The drone's video board makes about 2 W, and it has to leave through the belly. Design the plate that lies on the belly's floor and spreads it. Datum: middle of the four rotors, y toward the tail, mm.

Heat arrives through two soft pads, 12 x 12 at (-9, -7.5) and 10 x 10 at (6.5, -7.1). Four board bosses, 3.5 across at the floor, stand at (-14, -20.5), (14, -13.5) and (±14, 5.5). The floor has 14 vents, 1.4 x 12.5, in two rows at y -15 and y 0, seven to a row at 3.2 pitch. Air must still pass.

Keep clear of screw bosses of 5.7 at (±14.5, -27.2), rails 1.2 wide at x ±11.5 from y 13 on, and a camera seat 11.2 square at (0, 22). Side walls leave 36.5. Height is scarce: at most 0.5. 50,000 a year.

What counts here is conductivity and area in very little height. Soft aluminium 1050, 0.4 mm thick, conducts better than the stronger alloys and carries no load, so its softness does no harm. Pierced and blanked in one stroke, it stays flat.

The plate is 35.6 mm wide and runs from y -30 to 34. That makes about 1,700 mm², seven times the area of the two pads. It narrows to 22 mm between the screw bosses and is notched round the rails and the camera seat with about half a millimetre to spare.

The pads lie over the inner ends of the vents, so metal has to cover those. Slots of 6.5 x 1.4 mm leave the outer half of each vent open, and the pads still sit on solid plate.

Four holes of 3.9 mm drop over the board's bosses and locate the plate, so tape is enough to hold it down.

CAD program (CadQuery, mm):

```python
"""Heat spreader. Taped to the belly's floor; the video board's bosses locate it"""

import cadquery as cq

VIDEO_Y = -7.5
VIDEO_SCREWS = [(-14, -20.5), (14, -13.5), (-14, 5.5), (14, 5.5)]
FLOW_Y = 22
FLOW_W = 9
RAIL_X = 11.5
RAIL_FRONT = 13
BELLY_VENT_W, BELLY_VENT_L, BELLY_VENT_PITCH, BELLY_VENT_COUNT, BELLY_VENT_ROWS = 1.4, 12.5, 3.2, 7, 15
SPREADER_T, SPREADER_HOLE, SPREADER_HALF, SPREADER_END = 0.4, 3.9, 17.8, 34
SPREADER_SLOT_L = 6.5  # the outer end of each vent stays open
SPREADER_SLOTS = [((k - (BELLY_VENT_COUNT - 1) / 2) * BELLY_VENT_PITCH, VIDEO_Y + way * (BELLY_VENT_ROWS + BELLY_VENT_L - SPREADER_SLOT_L) / 2) for k in range(BELLY_VENT_COUNT) for way in (-1, 1)]
SPREADER = [
    (11, -30), (11, -23.8), (SPREADER_HALF, -23.8), (SPREADER_HALF, SPREADER_END),
    (RAIL_X + 1, SPREADER_END), (RAIL_X + 1, RAIL_FRONT - 0.6), (RAIL_X - 1, RAIL_FRONT - 0.6), (RAIL_X - 1, SPREADER_END),  # round a battery rail
    (FLOW_W / 2 + 1.5, SPREADER_END), (FLOW_W / 2 + 1.5, FLOW_Y - FLOW_W / 2 - 1.5),  # round the flow camera's seat
]


def in_notch(edge):
    """Whether an upright edge is at the closed end of a notch."""
    return RAIL_FRONT - 1 < edge.Center().y < FLOW_Y


plate = (
    cq.Workplane("XY")
    .polyline(SPREADER + [(-x, y) for x, y in reversed(SPREADER)])
    .close()
    .extrude(SPREADER_T)
)
plate = plate.edges("|Z").filter(in_notch).fillet(0.5)
plate = plate.edges("|Z").filter(lambda e: not in_notch(e)).fillet(1)

result = (
    plate
    .faces(">Z").workplane(origin=(0, 0, 0))
    .pushPoints(VIDEO_SCREWS)
    .hole(SPREADER_HOLE)
    .faces(">Z").workplane(origin=(0, 0, 0))
    .pushPoints(SPREADER_SLOTS)
    .slot2D(SPREADER_SLOT_L, BELLY_VENT_W, 90)
    .cutThruAll()
)
```
